This piece joins a 3 mm steel push rod to the centre of a rubber disc and guides the rod's front end. Distances run back from the rear face of a 9 mm washer, which a 2.9 × 9.5 mm thread-forming screw holds on the front. The disc has a 5 mm eye, 2.2 mm thick, that must be squeezed to 1.9 mm without relying on the screw's torque. The rod ends at 10.1 mm. With the rod fully forward, a fixed sleeve, 6.7 mm inside and 9.7 mm outside, lies from 15.4 to 27.6 mm. The rod then moves back 12 mm, and there the hub must stop against the sleeve's front face, drawn by a 7.4 N spring. It slides dry, indoors. No setting is allowed at assembly, and 100,000 are needed a year.

The stop fixes the first size: 15.4 less 12 mm of travel puts the rear of the flange 3.4 mm behind the washer. The flange is 9 mm across and 1.5 mm thick, which leaves 1.9 mm for the eye. A 5 mm spigot fills the eye and meets the washer, so the screw tightens on solid plastic and the squeeze is always 0.3 mm.

Acetal slides dry in the sleeve. The stem is 6.4 mm across at the flange, with slight draft, and reaches back to 22 mm, so 6.6 mm of it is still guided when the rod is fully forward.

The rod presses 9 mm deep into a 2.92 mm bore and bottoms on a shoulder at 10.1 mm, which sets the length without a gauge. Ahead of the shoulder is the screw's pilot hole, about 2.2 mm; the screw's tip ends at 8.7 mm, clear of the rod. A pin from each mould half forms the bore, and they meet at the shoulder.

The model, in CadQuery:

```python
"""Hub. Pressed on until the rod bottoms. The centre screw draws the washer down on its spigot and clamps the diaphragm's eye."""

from math import radians, tan
import cadquery as cq

SCREW_D = 2.9
PILOT_D = 2.2
PIN_X = -78
TUBE_BARE = 406
ROD_L = 517
KNURL_L = 9
PRESS_D = 2.92
END_FLOOR = 1.5
DISC_Z, DISC_T, CONE, THICK_R = 36.5, 4.5, 12, (9, 24)  # the diaphragm's cone, and where it has its full thickness
WEB_R = 27
WEB_RISE = 2
EYE_D = 5
EYE_T = 2.2
EYE_SQUEEZE = 0.3
HUB_T = 1.5
HUB_L = 22
STEM_D = 6.4
WASHER_D = 9
SLOPE = tan(radians(CONE))
CROWN = WEB_RISE + (WEB_R - THICK_R[0]) * SLOPE + DISC_T / 2
HUB_X = TUBE_BARE + DISC_Z + CROWN
SHOULDER = EYE_T - EYE_SQUEEZE + HUB_T
ROD_X = PIN_X + END_FLOOR

stem, flange, face, rod = STEM_D / 2, WASHER_D / 2, HUB_T - SHOULDER, ROD_X + ROD_L - HUB_X

section = [
    (SCREW_D / 2 + 0.1, 0),
    (EYE_D / 2 - 0.05, 0),
    (EYE_D / 2, face),
    (flange - 0.05, face),
    (flange, -SHOULDER),
    (stem, -SHOULDER),
    (stem - 0.2, -HUB_L),
    (PRESS_D / 2 + 0.3, -HUB_L),
    (PRESS_D / 2, rod - KNURL_L),
    (PRESS_D / 2, rod),
    (PILOT_D / 2 - 0.05, rod),
    (PILOT_D / 2 + 0.05, face - 0.4),
    (SCREW_D / 2 + 0.05, face),
]

result = (
    cq.Workplane("XZ")
    .polyline(section)
    .close()
    .revolve(360, (0, 0, 0), (0, 1, 0))
    # the flange's upper rim
    .edges(cq.selectors.RadiusNthSelector(-2))
    .fillet(0.5)
    # the stem's lower end
    .faces("<Z")
    .edges(cq.selectors.RadiusNthSelector(-1))
    .fillet(0.4)
)
```
